A steel connection box behind a robot has a U-shaped wall of 3 mm sheet and a thicker back plate, and this piece frames its open top and holds the lid. The space inside is 544 wide and 148 deep, with an inside radius of 3 in the two front corners. The lid is 2 mm sheet and lies flat on top, held by six M5 x 8 screws: three in a row 11 mm from the front wall and three 11 mm from the back plate, one on the middle line and one 250 to each side. Fitters must get both hands in, a battery of 40 x 102 and a board panel 176 wide and 60 deep. The load is the lid and a hand leaning on it, in a dry hall. The shop welds and powder-coats the box; it makes 400 a year.

The lid's screws need thread, and a lip bent from the 3 mm wall would give an M5 fewer than four turns. I use a flat frame of 6 mm S235, which gives seven and takes the full 6 mm of screw that comes through the lid. It also stops the long open edge of the wall from bowing.

Laser cutting makes the outline and the mouth in one go, and the six holes are then tapped. The frame fills the top of the box, 148 x 544, with 3 mm radii to match the wall's bends, and is welded in flush.

The mouth is 104 x 480, enough for two hands, the battery and the panel. It leaves strips 22 wide at front and back, with the screws on their centre lines, and 32 at the ends. The mouth's corners have a 10 mm radius, easy on hands and cables.

CAD program (CadQuery, mm):

```python
"""Box rim. x = 0 is the outer face of the box's front wall, so the frame starts at x = 3; y = 0 is the middle line, and z = 0 the frame's underside."""

import cadquery as cq

DUCT_END = 425
BOX_BACK = 582
BOX_HALF = 275
BOX_SHEET = 3
BOX_PLATE = 6

BOX_DEPTH = BOX_BACK - BOX_PLATE - DUCT_END
LID_SCREWS = [(x, y) for x in (14, BOX_DEPTH - 11) for y in (-250, 0, 250)]

box_mouth = (
    cq.Workplane("XY", origin=(25, 35 - BOX_HALF, 0))
    .box(BOX_DEPTH - 22 - 25, 2 * (BOX_HALF - 35), BOX_PLATE, centered=False)
    .edges("|Z")
    .fillet(10)
)

result = (
    cq.Workplane("XY", origin=(BOX_SHEET, BOX_SHEET - BOX_HALF, 0))
    .box(BOX_DEPTH - BOX_SHEET, 2 * (BOX_HALF - BOX_SHEET), BOX_PLATE, centered=False)
    .edges("|Z and <X")
    .fillet(BOX_SHEET)
    .cut(box_mouth)
    .copyWorkplane(cq.Workplane("XY", origin=(0, 0, BOX_PLATE)))
    .pushPoints(LID_SCREWS)
    .hole(5)
)
```
